Needed: the driven gear of a tiny servo's only gear stage, 100,000 a year. It sits on the front end of a steel lead screw. Distances run forward from the screw's flange.

- Pinion: 9 teeth, module 0.2, 20°, profile shift +0.3, 2.25 mm across the tips. Its axis is 4.2 mm away and its teeth reach from −0.05 to 1.70 mm.
- Ratio 3.67:1.
- Screw end: 0.84 mm wire, knurled to 0.89 mm over the crests, 0.9 mm long in front of the 1.5 mm flange. The wheel drives it without slip and seats on the flange.
- Fixed lips around the screw, 2.55 mm inside and 3.8 mm outside, stand 0.05 mm behind the flange's face. Don't touch them.
- Room above the axis: 4.4 mm.
- Motor stall torque 0.144 N mm at the pinion; wheel speed 19,100 rpm; no lubrication; damp air at times.

A ratio of 3.67 to a 9-tooth pinion gives 33 teeth, and at module 0.2 that fits the 4.2 mm centres exactly. The pinion's +0.3 shift is therefore matched by −0.3 here. The tips are 6.84 mm across, 3.42 mm above the axis.

At stall a tooth carries 0.144 / 0.9 = 0.16 N, so moulded PA6 with a 0.7 mm face is enough, and it runs dry. The teeth lie 0.65 to 1.35 mm in front of the flange, well inside the pinion's length, so small errors along the shaft don't matter.

A 2.2 mm hub reaches back to the flange. It ends 0.05 mm in front of the lips and is narrower than their 2.55 mm opening, so it clears them. Its bore is 0.81 mm, a press of 0.03 mm on the wire and 0.08 mm on the knurl's crests, with a 0.1 mm lead-in. The bore is blind, which leaves the middle of the front face for the gate. The gate sits in a 0.04 mm recess and fills the teeth evenly.

The part in CadQuery (millimetres):

```python
"""Wheel. z runs backward from its front face; the screw's flange is at z = 1.35."""

from math import acos, cos, hypot, pi, radians, sin, tan
import cadquery as cq

MODULE, PRESSURE_ANGLE, SHIFT, BACKLASH = 0.2, 20, 0.3, 0.07
WHEEL_TEETH, WHEEL_D, WHEEL_T, WHEEL_FRONT = 33, 6.84, 0.7, -2.9
HUB_D, DEDENDUM, ROOT_R = 2.2, 1.35, 0.25 * MODULE
GATE_MARK_D, GATE_MARK_DEEP = 0.5, 0.04
WHEEL_GRIP = 0.03
LEAD_IN = 0.1
CHANNEL_FRONT = -1.2
STOCK_D = 0.84  # the screw's end without the knurl's crests, which rise to 0.89
KNURL_L = 0.9
FLANGE_T = 0.35
WHEEL_L = CHANNEL_FRONT - FLANGE_T - WHEEL_FRONT  # the hub stops on the flange
WHEEL_BORE_L = KNURL_L + 0.05


def turned(profile):
    """A round piece, from the (radius, z) points of its half section."""
    return cq.Workplane("XZ").polyline(profile).close().revolve(360, (0, 0), (0, 1))


def gear(teeth, shift, outside, width):
    """Involute spur teeth, the first one on +x."""
    pitch_r = MODULE * teeth / 2
    base_r, root_r, tip_r = pitch_r * cos(radians(PRESSURE_ANGLE)), pitch_r + MODULE * (shift - DEDENDUM), outside / 2
    thickness = MODULE * (pi / 2 + 2 * shift * tan(radians(PRESSURE_ANGLE))) - BACKLASH / 2

    def involute(r):
        angle = acos(min(base_r / r, 1))
        return tan(angle) - angle

    def polar(r, angle):
        return (r * cos(angle), r * sin(angle))

    def flank_point(r, side, turn):
        angle = thickness / (2 * pitch_r) + involute(pitch_r) - involute(r)
        return polar(r, turn + side * angle)

    start_r = max(base_r, root_r)
    radii = [start_r + (tip_r - start_r) * (k / 4) ** 1.5 for k in range(5)]
    pitch_angle = 2 * pi / teeth

    outline = cq.Workplane("XY").moveTo(*flank_point(root_r, -1, 0))
    for k in range(teeth):
        turn = k * pitch_angle
        rising = [flank_point(r, -1, turn) for r in radii]
        falling = [flank_point(r, 1, turn) for r in reversed(radii)]
        outline = (
            outline.lineTo(*rising[0])
            .spline(rising[1:], includeCurrent=True)
            .threePointArc(polar(tip_r, turn), falling[0])
            .spline(falling[1:], includeCurrent=True)
            .lineTo(*flank_point(root_r, 1, turn))
            .threePointArc(polar(root_r, turn + pitch_angle / 2), flank_point(root_r, -1, turn + pitch_angle))
        )
    return (
        outline.close()
        .extrude(width)
        .edges("|Z")
        .filter(lambda e: abs(hypot(e.Center().x, e.Center().y) - root_r) < 0.001)
        .fillet(ROOT_R)
    )


bore_r = (STOCK_D - WHEEL_GRIP) / 2
bore = turned([
    (0, WHEEL_L - WHEEL_BORE_L),
    (bore_r, WHEEL_L - WHEEL_BORE_L),
    (bore_r, WHEEL_L - LEAD_IN),
    (bore_r + LEAD_IN, WHEEL_L),
    (0, WHEEL_L),
])
hub = cq.Workplane("XY").circle(HUB_D / 2).extrude(WHEEL_L)
gate_mark = cq.Workplane("XY").circle(GATE_MARK_D / 2).extrude(GATE_MARK_DEEP)

hub_reach = HUB_D / 2 + 0.1
wheel = (
    gear(WHEEL_TEETH, -SHIFT, WHEEL_D, WHEEL_T)
    .union(hub)
    .edges(cq.selectors.BoxSelector(
        (-hub_reach, -hub_reach, WHEEL_T - 0.1), (hub_reach, hub_reach, WHEEL_T + 0.1), boundingbox=True
    ))
    .fillet(0.25)
    .cut(bore)
    .cut(gate_mark)
)

result = wheel
```
